In a 48 V motor the coil's wires lie along both flanks of every steel tooth and must pass an insulation test of about 600 V. This piece insulates one flank. From the motor's axis, the flank runs from radius 31 to 39.2 mm, 2.5 mm off the tooth's middle line, with 0.4 mm radii in the slot's corners. The shoe's back reaches 3.7 mm from the middle line, and the yoke's face 6.9 mm. The steel is 12.95 mm long. Plastic caps continue the flank past both ends, straight for 0.8 mm before they round off.

The coil needs 7.8 mm of clear radial length. Its first layer reaches 3.5 mm from the middle line, and its outermost 5.0 mm. Only the first layer comes right up to the shoe: the other two stay at least 1.0 mm from the shoe's steel. The winding may reach 105 °C and is later cast in resin. Each motor takes 36, which makes 108,000 a year.

Every tenth of a millimetre here is taken from the copper, so I use film and not a moulded wall. PET 0.2 mm thick leaves 39.2 − 31 − 0.4 = 7.8 mm for the coil and is far stronger electrically than 600 V asks.

The piece is a channel, cut flat and folded hot along two lines. The folds are 0.4 mm in radius outside, to sit in the slot's corners, and 0.2 mm inside. One leg lies on the shoe and reaches 3.6 mm from the tooth's middle, just past the first layer and just inside the steel's edge. The other lies on the yoke and reaches 6.5 mm, which is 1.5 mm beyond the outermost wires and still short of the joint.

The length is 14.55 mm: 0.8 mm past the steel at each end. It laps over the straight part of the caps, so the wire never crosses a bare steel edge.

The model, in OpenSCAD:

```openscad
// Slot liner. A channel of film on the tooth's +Y flank.

$fn = 96;

SHEET = 0.35;
SHEETS = 37;
CORE_L = SHEETS * SHEET;
TOOTH_W = 5;
// the slot's two flat ends, from the axis
SHOE_BACK = 31;
YOKE_FRONT = 39.2;
SLOT_CORNER = 0.4;
FILM = 0.2;
LINER_LEGS = [3.6, 6.5]; // how far from the tooth's middle the liner reaches on shoe and yoke
LINER_LAP = 0.8; // it stands past the stack at both ends, and laps over the insulators
LINER_L = CORE_L + 2 * LINER_LAP;

flank = TOOTH_W / 2;
on_shoe = LINER_LEGS[0];
on_yoke = LINER_LEGS[1];
eps = 0.01;

// The slot's section up to y = top, drawn in by inset, with round corners at the flank
module slot_section(inset, top) {
    corner_y = flank + SLOT_CORNER;
    hull() {
        for (x = [SHOE_BACK + SLOT_CORNER, YOKE_FRONT - SLOT_CORNER])
            translate([x, corner_y])
                circle(r = SLOT_CORNER - inset);
        translate([SHOE_BACK + inset, corner_y])
            square([YOKE_FRONT - SHOE_BACK - 2 * inset, top - corner_y]);
    }
}

linear_extrude(height = LINER_L)
    difference() {
        slot_section(0, on_yoke);
        slot_section(FILM, on_yoke + eps);
        // the shoe's leg is the shorter one
        translate([SHOE_BACK - eps, on_shoe])
            square([FILM + 2 * eps, on_yoke - on_shoe + eps]);
    }
```
